Design the cap over the robot's fan, which is also its carrying handle. Origin on the fan axis, heights from the pane, handle toward +x.

It sits at z = 101 on an exhaust ring of 32.4 to 34.8 mm radius, and on four posts 26 mm from the axis at 45 degrees, through which 2.9 x 9.5 mm screws come up. The ring can take load from 10 to 50 degrees either side of +x. The fan motor below ends at z = 110. The deck under the handle is at z = 68, and the whole robot must stay under 135 mm.

A tray 6 mm deep closes the handle from below, on 2.2 x 6.5 mm screws at (42.5, ±21) and (113.3, 0). At each screw it has a socket, 4.9 mm wide and 0.5 mm deep, for the end of your boss. Fit a snap-in rocker (cut-out 13.5 x 8.5 mm) and a badge, 34 x 0.5 mm.

Hands press 150 N down at (80, 22) and pull 70 N up at (75, 24). Yearly need: 50,000.

The handle is a cantilever from the posts, so stiffness and toughness matter; I use moulded PC-ABS, painted. The body is 155 mm long and 68 mm wide, with a 2 mm skin, and its roof at z = 117.5 clears the motor.

The finger opening is about 58 x 29 mm at the rim and widens upward, while the outside narrows upward. Cavity and core therefore shut against each other in the opening, and the part needs no slide.

The root of the handle is bent most, so ribs run inside, 1.4 mm thick under the roof and 1.15 mm at the rim. On each side one goes from the front post into the handle's arm, one from the rear post to the finger opening, and one along the exhaust ring, where it passes the pressing load to the ring. Screw bosses hang from the roof with blind pilot holes. The badge lies flush in a recess, and the rocker sits between it and the opening, by the thumb.

The part in FreeCAD (millimetres):

```python
"""Cowl."""

import math

import FreeCAD as App
import Part
from FreeCAD import Vector

WALL = 2
POST_R = 26  # four posts carry the cowl
POST_SPOTS = [(POST_R * math.cos(math.radians(a)), POST_R * math.sin(math.radians(a))) for a in (45, 135, 225, 315)]
COWL_Z, COWL_H, COWL_FALL = 101, 16.5, 3  # rim, height over the fan, fall toward the tail in degrees
COWL_ROWS = [(0, 34, 25.5, 96), (0.3, 33.6, 25.1, 96.1), (0.62, 32, 23.6, 96.6), (0.86, 29.2, 21.1, 97.6), (1, 25.5, 18, 98.8)]
OPENING_ROWS = [(-0.2, 48.2, 14.3, 6, 10.1, 95.2), (0.3, 47.4, 14.9, 5.6, 10.7, 95.6), (0.7, 44.6, 16.7, 4.6, 12.4, 97.4), (1, 40.2, 19.4, 3.6, 15, 99.8), (1.15, 37.4, 21.2, 3.4, 16.7, 101.2)]
OPENING_HOLLOW = 75  # radius of its front edge
GRIP_SCREWS = [(42.5, 21), (42.5, -21), (113.3, 0)]
COWL_RIB, COWL_RIB_Y, COWL_RIB_T = (-20, 58), 20.6, 1.5  # from the front posts into the handle's arms
COWL_BRACES = [((19, 16.3), (51, 12.5)), ((33.5, 10), (16, 34))]  # ribs on each side: from the rear post to the finger opening, and along the exhaust ring to the rim
BADGE_D, BADGE_T = 34, 0.5
SWITCH_X, SWITCH_SINK = 29, 0.6
SWITCH_L = 15
SWITCH_W = 10.5
SWITCH_CUT_L = 13.5
SWITCH_CUT_W = 8.5
BIG_PILOT, BIG_BOSS = 2.3, 6
SMALL_PILOT, SMALL_BOSS = 1.75, 4.6
COWL_TOP = App.Placement(Vector(0, 0, COWL_Z + COWL_H), App.Rotation(Vector(0, 1, 0), COWL_FALL))
SWITCH_PLACE = COWL_TOP * App.Placement(Vector(SWITCH_X, 0, -SWITCH_SINK), App.Rotation(Vector(0, 0, 1), 90))


def slope(degrees):
    return math.tan(math.radians(degrees))


def peg(x, y, d, root, tip, draft=0.6):
    """A round boss or cored hole: diameter d at height root, narrowing by the draft toward height tip."""
    ends = [(root, d / 2), (tip, d / 2 - abs(tip - root) * slope(draft))]
    (z0, r0), (z1, r1) = sorted(ends)
    return Part.makeCone(r0, r1, z1 - z0, Vector(x, y, z0))


def belt(circles, grow=0.0, hollow=None):
    """The outline of a belt round circles (x, y, r), listed anticlockwise; hollow: the radius to which its closing side curves in."""
    circles = [(Vector(x, y, 0), r + grow) for x, y, r in circles]

    def rim(circle, angle):
        return circle[0] + Vector(math.cos(angle), math.sin(angle), 0) * circle[1]

    sides = []
    for a, b in zip(circles, circles[1:] + circles[:1]):
        span = b[0] - a[0]
        normal = math.atan2(span.y, span.x) - math.acos((a[1] - b[1]) / span.Length)
        if hollow and a is circles[-1]:
            reach = hollow - grow + a[1]
            lean = math.asin(span.Length / 2 / reach)
            middle = rim(((a[0] + b[0]) * 0.5, reach * math.cos(lean) - hollow + grow), normal)
            sides.append((normal + lean, normal - lean, Part.Arc(rim(a, normal + lean), middle, rim(b, normal - lean)).toShape()))
        else:
            sides.append((normal, normal, Part.LineSegment(rim(a, normal), rim(b, normal)).toShape()))
    edges = []
    for circle, before, after in zip(circles, sides[-1:] + sides[:-1], sides):
        sweep = (after[0] - before[1]) % math.tau
        edges += [Part.Arc(*[rim(circle, before[1] + k * sweep) for k in (0, 0.5, 1)]).toShape(), after[2]]
    return Part.Wire(edges)


def cowl_level(share, inset=0.0):
    """The tilted plane at a share of the cowl's height."""
    place = App.Placement(Vector(0, 0, COWL_Z + share * (COWL_H - inset)), App.Rotation(Vector(0, 1, 0), max(share, 0) * COWL_FALL))
    return place.toMatrix()


def cowl_outline(row, inset=0.0):
    return belt([(row[3], 0, row[2]), (0, 0, row[1])], -inset)


def opening_outline(row, grow=0.0):
    _, front, half, corner, tail, centre = row
    return belt([(front + corner, corner - half, corner), (centre, 0, tail), (front + corner, half - corner, corner)], grow, OPENING_HOLLOW)


def lofted(wires, ruled=False):
    return Part.makeLoft(wires, True, ruled, False, 8)


def cowl_body(inset=0.0):
    """The cowl's outer shape with its finger opening, or a parallel one further in that runs past the rim."""
    rows = [(-0.06 if inset else 0, *COWL_ROWS[0][1:]), *COWL_ROWS[1:]]
    dome = lofted([cowl_outline(row, inset * (1 - 0.55 * row[0] ** 2)).transformed(cowl_level(row[0], inset)) for row in rows])
    opening = lofted([opening_outline(row, inset * (1 + 0.3 * row[0] ** 2)).transformed(cowl_level(row[0])) for row in OPENING_ROWS])
    return dome.cut(opening).Solids[0]


def cowl_brace(start, end):
    """A straight rib between two points, from above the cowl's roof down to its rim."""
    way = Vector(*end, 0) - Vector(*start, 0)
    height = COWL_H + 2
    outlines = []
    for z, inset in ((COWL_Z, height * slope(0.55)), (COWL_Z + height, 0)):
        x0, x1, y = inset, way.Length - inset, COWL_RIB_T / 2 - inset
        corners = [Vector(x0, -y, z), Vector(x1, -y, z), Vector(x1, y, z), Vector(x0, y, z)]
        outlines.append(Part.makePolygon(corners + corners[:1]))
    place = App.Placement(Vector(*start, 0), App.Rotation(Vector(0, 0, 1), math.degrees(math.atan2(way.y, way.x))))
    return lofted(outlines, True).transformed(place.toMatrix())


bosses = []
for x, y in POST_SPOTS:
    post = peg(x, y, BIG_BOSS + 0.3, COWL_Z + COWL_H + 2, COWL_Z)
    bosses.append(post.rotated(Vector(x, y, 0), Vector(0, 0, 1), math.copysign(45, y)))  # its seam lies inside the rib
for x, y in GRIP_SCREWS:
    bosses.append(peg(x, y, SMALL_BOSS + 0.3, COWL_Z + COWL_H, COWL_Z - 0.5))
for side in (1, -1):
    bosses.append(cowl_brace(*[(x, side * COWL_RIB_Y) for x in COWL_RIB]))
    for ends in COWL_BRACES:
        bosses.append(cowl_brace(*[(x, side * y) for x, y in ends]))
bosses = bosses[0].multiFuse(bosses[1:]).removeSplitter()
bosses = bosses.common(cowl_body(1.3))

cowl = cowl_body().cut(cowl_body(WALL))
cowl = cowl.fuse(bosses).removeSplitter()
for spots, pilot in ((POST_SPOTS, BIG_PILOT), (GRIP_SCREWS, SMALL_PILOT)):
    for x, y in spots:  # pilot holes, cored on up to the skin
        cowl = cowl.cut(peg(x, y, pilot + 0.1, COWL_Z - 1, COWL_Z + COWL_H - x * slope(COWL_FALL) - WALL - 1))

badge = Part.makeCylinder((BADGE_D + 0.3) / 2, BADGE_T + 1, Vector(0, 0, -BADGE_T))
cowl = cowl.cut(badge.transformed(COWL_TOP.toMatrix()))

length, width = SWITCH_L + 1, SWITCH_W + 1
seat = Part.makeBox(length, width, 2, Vector(-length / 2, -width / 2, 0))
seat = seat.makeFillet(1.5, [e for e in seat.Edges if e.BoundBox.ZLength > 1])
cowl = cowl.cut(seat.transformed(SWITCH_PLACE.toMatrix()))
cutout = Part.makeBox(SWITCH_CUT_L, SWITCH_CUT_W, 4, Vector(-SWITCH_CUT_L / 2, -SWITCH_CUT_W / 2, -3))
cowl = cowl.cut(cutout.transformed(SWITCH_PLACE.toMatrix()))  # cut-out of a 15 x 10.5 rocker switch

result = cowl
Part.show(result)
```
